A drone holds its position with a small optical sensor taped to the flat underside of its battery holder. It needs a cover that protects it and lets it see the floor. Datum: craft centre, z up, nose −y, mm.

The underside lies at z −32.4. The sensor board is 14.6 wide, 11 long and 1.6 thick, centred at y −12. Its round lens, 7 across, reaches down to z −37.9. A tab of the board, 8.6 by 6, carries its socket at y −20, and its lead comes out of a hole at y −36.4. Two bosses, 4.2 across, also end at z −37.9, at (0, −1.5) and (4.6, −28), for 2 mm screws from below. A latch starts at y 3.4, so stop short of it; the holder's front is at y −41.

It is used indoors and carries no load but its own knocks. We need 50,000 a year.

Two screws and a lens fix most of this tray; what remains is to enclose the lead and keep the lens centred. It is black ABS, injection moulded with 1.1 mm walls and 1° of draft, in a tool without slides.

The tray is 17.6 mm wide and runs from y −39.6 to 3, which covers the lead's hole and leaves 0.4 mm to the latch. Its floor has its inner face at z −37.9, so lens and bosses both rest on it and the screws don't bend it.

A low ring, 1.5 mm high, surrounds the lens with about 0.2 mm of play. The sight hole is 5 mm at the lens, smaller than its 7 mm barrel, so the barrel seats on the edge. It opens outward at 20° a side to keep the floor from cutting into the view. The lower edges are rounded by 1.2 mm.

The model, in CadQuery:

```python
"""Sensor cover."""

import math
import cadquery as cq

DRAFT = 1
SCREW_CLEAR = 2.2
WALL = 1.1
NOSE_Y = -41
BAY_Z = -32.4
SENSOR_Y = -12
SENSOR_LENS = 7
SENSOR_Z = -39
SENSOR_SCREWS, SENSOR_COVER_W, SENSOR_COVER_REAR = [(0, -1.5), (4.6, -28)], 17.6, 3


def prism(width, front, rear, corner, start, end, draft=DRAFT):
    """A rounded slab drawn from height start down to end, narrowing on the way."""
    outline = cq.Sketch().rect(width, rear - front).vertices().fillet(corner)
    plane = cq.Plane(origin=(0, (front + rear) / 2, start), xDir=(1, 0, 0), normal=(0, 0, -1))
    return cq.Workplane(plane).placeSketch(outline).extrude(start - end, taper=draft)


def posts(places, radius, start, end, draft=DRAFT):
    """Round bosses or core pins, narrowing from start to end."""
    height = abs(end - start)
    tip = radius - height * math.tan(math.radians(draft))
    cone = cq.Solid.makeCone(
        radius, tip, height, cq.Vector(0, 0, 0), cq.Vector(0, 0, 1 if end > start else -1)
    )
    return (
        cq.Workplane("XY", origin=(0, 0, start))
        .pushPoints(places)
        .eachpoint(lambda loc: cone.moved(loc))
    )


floor = SENSOR_Z + WALL
result = (
    prism(SENSOR_COVER_W, NOSE_Y + 1.4, SENSOR_COVER_REAR, 3, BAY_Z, SENSOR_Z)
    .faces("<Z").edges().fillet(1.2)
    .cut(prism(SENSOR_COVER_W - 2 * WALL, NOSE_Y + 1.4 + WALL, SENSOR_COVER_REAR - WALL, 3 - WALL, BAY_Z, floor))
    .cut(posts([(0, SENSOR_Y)], SENSOR_LENS / 2 - 0.6, SENSOR_Z, floor, 20))
    .union(posts([(0, SENSOR_Y)], SENSOR_LENS / 2 + 1.2, floor, floor + 1.5))  # the lens's seat
    .cut(posts([(0, SENSOR_Y)], SENSOR_LENS / 2 + 0.2, floor + 1.5, floor, 3))
    .cut(posts(SENSOR_SCREWS, SCREW_CLEAR / 2 + 0.02, floor, SENSOR_Z))
)
```
